The centre piece of a robot's suction tool; 200 a year. Datum: the robot axis at the underside of the hub above, z down. The hub has screw holes for M4 at x ±10, y ±17. A 5 mm cable and a 4 mm tube come down its 16 mm bore side by side and must leave towards +y, gripped by a rubber grommet 8.5 mm long, 11.2 mm wide and 14.6 mm deep that starts at y 15.5. A beam below, at z 50, has M4 screws at x -4, y ±31 and carries 60 N. An ejector 58 mm wide and 34 mm high, its top at z 14.3, mounts against x 9; it has M4 threads at y ±20, z 40 and a vacuum port at y 0, z 28. The vacuum must go on to two 12.7 mm pipes on the y axis at z 28, which are glued in from y ±32 outward.

Everything meets here, so the block is both structure and manifold: milled 6061, 34 x 80 x 50 mm. Below z 14 it is cut back to x 9, which makes a flat seat for the ejector under a small ledge.

A 6.5 mm gallery, drilled from both ends, runs along the y axis at z 28. Its ends open to 12.8 mm sockets, 8 mm deep, for the pipes. A 3.5 mm port joins it to the ejector, with a 1.2 mm deep seat for an O-ring.

On top, an 11 mm slot, 12 mm deep, leads cable and tube out of the far end. A well 2 mm deeper holds the grommet, and the hub closes over it and squeezes it by 0.6 mm. The slot leaves 2.5 mm beside the hub's M4 threads. The ejector's screws pass right through the block, with their heads sunk 4.4 mm.

The part in CadQuery (millimetres):

```python
"""Tool block. The origin is the brief's datum, but z points up, so the brief's depths are negative here."""

import math
import cadquery as cq


def corners(dx, dy, x=0, y=0):
    return [(x + i * dx, y + j * dy) for i in (-1, 1) for j in (-1, 1)]


def pair(x, y):
    return [(x, -y), (x, y)]


PITCH = {3: 0.5, 4: 0.7, 5: 0.8, 6: 1, 8: 1.25, 10: 1.5, 12: 1.75, 32: 1.5}
TAP_DRILL = {3: 2.5, 4: 3.3, 5: 4.2, 6: 5, 8: 6.8, 10: 8.5, 12: 10.2, 32: 30.5}
CLEAR = {3: 3.4, 4: 4.5, 5: 5.5, 6: 6.6, 8: 9, 12: 13.5}
COUNTERBORE = {3: 6.2, 4: 7.8, 5: 9, 8: 13.5}
GROOVE_H = 1.2
CAST_R = 3
HEAD_SINK = 4.4
HUB_WAY = 16
HUB_SCREWS = corners(10, 17)
BODY_W, BODY_L, BODY_H, BODY_STEP_X, BODY_TOP = 34, 80, 50, 9, 14
LINE_SLOT, LINE_DEPTH, AIR_Z, GALLERY_D, PORT_D, SEAL_SEAT_D = 11, 12, -28, 6.5, 3.5, 10.2
GRIP_Y = (15.5, 24)
GRIP_DEPTH = 14
EJECTOR_SCREWS = [(-20, -40), (20, -40)]
PIPE_D = 12.7
PIPE_SOCKET = 8
BEAM_SCREWS = pair(-4, 31)


def bore(d, z0, z1, spots, plane="XY", origin=(0, 0, 0)):
    return (
        cq.Workplane(plane, origin=origin)
        .workplane(offset=z0)
        .pushPoints(spots)
        .circle(d / 2)
        .extrude(z1 - z0)
    )


def tap(size, face, depth, spots):
    """Blind threads from a face, drilled three pitches deeper."""
    drilled = depth + math.copysign(3 * PITCH[size], depth)
    return bore(size, face, face + depth, spots).union(
        bore(TAP_DRILL[size], face, face + drilled, spots)
    )


def line_slot():
    """Leads cable and tube from the hub's bore out of the block's +y end."""
    return (
        cq.Workplane("XY", origin=(0, -HUB_WAY / 2, -LINE_DEPTH))
        .box(LINE_SLOT, HUB_WAY / 2 + BODY_L / 2 + LINE_SLOT, LINE_DEPTH, centered=(True, False, False))
        .edges("|Z")
        .fillet(LINE_SLOT / 2 - 1)
    )


step = cq.Workplane("XY", origin=(BODY_STEP_X, 0, -BODY_H)).box(
    BODY_W, 2 * BODY_L, BODY_H - BODY_TOP, centered=(False, True, False)
)
grip = (
    cq.Workplane("XY", origin=(0, GRIP_Y[0], -GRIP_DEPTH))
    .box(LINE_SLOT, GRIP_Y[1] - GRIP_Y[0], GRIP_DEPTH - LINE_DEPTH, centered=(True, False, False))
    .edges("|Z")
    .fillet(CAST_R)
)

block = (
    cq.Workplane("XY", origin=(0, 0, -BODY_H))
    .box(BODY_W, BODY_L, BODY_H, centered=(True, True, False))
    .cut(step)
    .cut(line_slot())
    .cut(grip)
    .cut(tap(4, 0, -10.5, HUB_SCREWS))
    .cut(tap(4, -BODY_H, 10, BEAM_SCREWS))
    .cut(bore(CLEAR[4], -BODY_W / 2, BODY_STEP_X, EJECTOR_SCREWS, "YZ"))
    .cut(bore(COUNTERBORE[4], -BODY_W / 2, HEAD_SINK - BODY_W / 2, EJECTOR_SCREWS, "YZ"))
    .cut(bore(GALLERY_D, -BODY_L / 2, BODY_L / 2, [(0, AIR_Z)], "XZ"))
)
for side in (-1, 1):
    block = block.cut(
        bore(PIPE_D + 0.1, side * BODY_L / 2, side * (BODY_L / 2 - PIPE_SOCKET), [(0, AIR_Z)], "XZ")
    )
block = block.cut(bore(PORT_D, 0, BODY_STEP_X, [(0, AIR_Z)], "YZ")).cut(
    bore(SEAL_SEAT_D, BODY_STEP_X - GROOVE_H, BODY_STEP_X, [(0, AIR_Z)], "YZ")
)

result = block
```
